We need 400 housings a year that hold a drive wheel's axle on the side of a robot's suspension arm. The arm is 14 mm thick there, with an 80 mm bore that a gearbox's pilot fills to 4 mm from the far side; round it, on a 100 mm circle, four M8 threads in the arm alternate with four clearance holes that lead to threads in the gearbox. Inside go two 6207 ball bearings (35 x 72 x 17 mm), kept 18 mm apart by one spacer between their outer rings and one between their inner rings, and a 45 x 62 x 8 mm shaft seal against floor dust; the wheel's load of up to 5.4 kN acts 75.5 mm out from the arm's face, the axle's own flange starts at 76.5 mm, and the wheel's hollow rim leaves 146 mm of diameter from 50 mm outward.

The bearings should be as far out towards the wheel as the axle's flange allows, so the housing ends 74.5 mm from the arm, 2 mm short of it. The bearings' centres are at 21 and 56 mm, and the outer one carries 5.4 x 54.5 / 35 = 8.4 kN, within its static rating.

It is turned from S355 hollow bar. The 79.96 mm spigot, the 72 mm bore for both bearings and the 62 mm seal seat can be cut in one holding, which keeps them in line. The step between bore and seal seat stops the outer bearing. The bearings go in from the arm's end and are held by a circlip in a 75 mm groove.

The barrel is 84 mm outside, leaving 4.5 mm of wall at that groove. There the bending of about 0.35 kN m gives only 17 MPa. The flange is 120 mm across and 10 mm thick, with eight 9 mm holes: four for screws into the arm, four for longer ones into the gearbox.

The model, in CadQuery:

```python
"""Axle housing.

z = 0 is the spigot's end, 4.5 mm inside the arm's face, and z points to the wheel.
The constants for places along the axle count from the robot's middle, with the arm's face at 211.5.
"""

import math
import cadquery as cq

CLEAR = {3: 3.4, 4: 4.5, 5: 5.5, 6: 6.6, 8: 9, 10: 11, 12: 13.5}


def circle(diameter, count, start=0):
    """Points evenly spaced on a pitch circle."""
    turns = [math.radians(start + 360 * k / count) for k in range(count)]
    return [(diameter / 2 * math.cos(a), diameter / 2 * math.sin(a)) for a in turns]


ARM_IN, ARM_T = 197, 15
ARM_OUT = ARM_IN + ARM_T
SPOT = 0.5
HOUSING_FACE = ARM_OUT - SPOT
GEARBOX_PILOT = 80
GEARBOX_PCD = 100
GEARBOX_SCREWS, HOUSING_SCREWS = circle(GEARBOX_PCD, 4, 45), circle(GEARBOX_PCD, 4)
BEARING_D = 72
BEARING_W = 17
BEARINGS = (224, 259)
SHOULDER = BEARINGS[1] + BEARING_W
SEAL_D = 62
CLIP_GROOVE = 75
CLIP_GROOVE_W = 2.65
HOUSING_IN, HOUSING_OUT, HOUSING_D, HOUSING_FLANGE, HOUSING_FLANGE_T = 207, 286, 84, 120, 10
SPIGOT_PLAY = 0.04


def turned(profile):
    """Revolves (diameter, z) points about z."""
    return (
        cq.Workplane("XZ")
        .polyline([(d / 2, z) for d, z in profile])
        .close()
        .revolve(360, (0, 0, 0), (0, 1, 0))
    )


def from_face(profile, face):
    return [(d, z - face) for d, z in profile]


SPIGOT_D, FLANGE_OUT = GEARBOX_PILOT - SPIGOT_PLAY, HOUSING_FACE + HOUSING_FLANGE_T
HOUSING_SPIGOT = from_face([(SPIGOT_D - 1, HOUSING_IN), (SPIGOT_D, HOUSING_IN + 0.5), (SPIGOT_D, HOUSING_FACE), (HOUSING_FLANGE - 1, HOUSING_FACE), (HOUSING_FLANGE, HOUSING_FACE + 0.5)], HOUSING_IN)
HOUSING_BARREL = from_face([(HOUSING_FLANGE, FLANGE_OUT - 0.5), (HOUSING_FLANGE - 1, FLANGE_OUT), (HOUSING_D, FLANGE_OUT), (HOUSING_D, HOUSING_OUT - 1), (HOUSING_D - 2, HOUSING_OUT)], HOUSING_IN)
HOUSING_BORE = from_face([(BEARING_D + 2, HOUSING_IN), (BEARING_D, HOUSING_IN + 1), (BEARING_D, SHOULDER), (SEAL_D, SHOULDER), (SEAL_D, HOUSING_OUT - 1), (SEAL_D + 1, HOUSING_OUT)], HOUSING_IN)

clip_groove = (
    cq.Workplane("XY", origin=(0, 0, BEARINGS[0] - HOUSING_IN))
    .circle(CLIP_GROOVE / 2)
    .extrude(-CLIP_GROOVE_W)
)

housing = (
    turned(HOUSING_SPIGOT + HOUSING_BARREL + HOUSING_BORE[::-1])
    .cut(clip_groove)
    .faces(">Z")
    .workplane(origin=(0, 0, 0))
    .pushPoints(GEARBOX_SCREWS + HOUSING_SCREWS)
    .hole(CLEAR[8])
)

result = housing
```
